- Job: joins one corner of a welded cabinet frame to a levelling foot and a swivel castor.
- Datum: the frame's outer corner, x along the front, y along the side. Above the plate stand a post (25 in x, 40 in y), a front rail 25 wide along x, and a side rail 25 wide along y, all with their undersides level.
- Levelling foot: M12 stem at (46, 46).
- Castor: M12 stem at (154, 54), mounting flange 46 across, wheel trailing 20 from the stem, rated 80 kg.
- Load: up to the castor's rating, about 800 N upward, with the wheel turned any way.
- Left and right corners are mirror images; one part for all four is wanted.
- 80 a year.

The castor sets the thickness. With its wheel trailing inward, 800 N acts 49 mm from the front rail's edge. Over a strip of plate about 58 wide and 10 thick that gives 39 N m and some 40 MPa, which S235 carries easily. Ten millimetres also gives an M12 thread between five and six turns, so both stems screw straight into the plate.

I make it 190 x 90. That runs on 36 past the castor's stem both ways, so its 46 flange is fully backed, and it lies under both rails as well as the post. It is laser-cut and tapped, with no bends and no countersinks: both threads go right through, so the same plate turned over fits the opposite corner.

The model, in CadQuery:

```python
"""Foot plate."""

import cadquery as cq

TUBE_R = 4
FOOT_PLATE, FOOT_AT, CASTER_AT = (190, 90, 10), (46, 46), (154, 54)  # from the frame's corner

length, width, t = FOOT_PLATE

result = (
    cq.Workplane("XY", origin=(0, 0, -t / 2))
    .rect(length, width, centered=False)
    .extrude(t)
    .edges("|Z")
    .fillet(TUBE_R)
    .cut(
        cq.Workplane("XY", origin=(0, 0, -t / 2))
        .pushPoints([FOOT_AT, CASTER_AT])
        .circle(12 / 2)
        .extrude(t)
    )
)
```
